Four brittle magnet rings, 28 × 23 × 3, sit in a bore at the top of a pump rotor and push upward with about 39 N. Something must keep them there at 60,000 rpm and 90 °C.
- The rotor is aluminium 7075. The bore is Ø27.9 H6, and 2 mm of its depth is left above the magnets. Nothing should stand above the rotor's top.
- A fixed post with magnets of Ø22 passes through the middle. Keep at least 0.5 from it.
- The rotor can be warmed to 130 °C for fitting, no more. The part may be chilled in liquid nitrogen.

There is no room for threads or screws, and the part must not upset the balance. It works in high vacuum. Quantity: 1,500 a year.

A plain shrunk ring adds no imbalance and needs no thread. I make it of 7075-T6, the rotor's own alloy, so heat doesn't loosen the fit. It is turned to Ø28 h6, which is 0.074 to 0.1 tight in the bore.

It can still be dropped in: warming the rotor by 110 °C opens the bore by 28 × 0.000023 × 110 = 0.07, and chilling the ring gives about another 0.1.

The height is 2, level with the rotor's top. The Ø24 bore leaves 1 to the post and still covers most of the magnets' width. A 0.3 chamfer at the lower edge leads it in. The fit should hold at least 130 N against the magnets' 39; that is an estimate, to be proved by a push test.

CAD program (FreeCAD, mm):

```python
"""Magnet keeper."""

import FreeCAD as App
import Part
from FreeCAD import Vector

WELL_D = 24
OUTER_MAGNET = (23, 28)
KEEPER_H = 2
KEEPER_CHAMFER = 0.3

keeper = Part.makeCylinder(OUTER_MAGNET[1] / 2, KEEPER_H)
bottom_edge = [e for e in keeper.Edges if e.CenterOfMass.z < 0.01]
keeper = keeper.makeChamfer(KEEPER_CHAMFER, bottom_edge)

well = Part.makeCylinder(WELL_D / 2, KEEPER_H + 2, Vector(0, 0, -1))

result = keeper.cut(well)
Part.show(result)
```
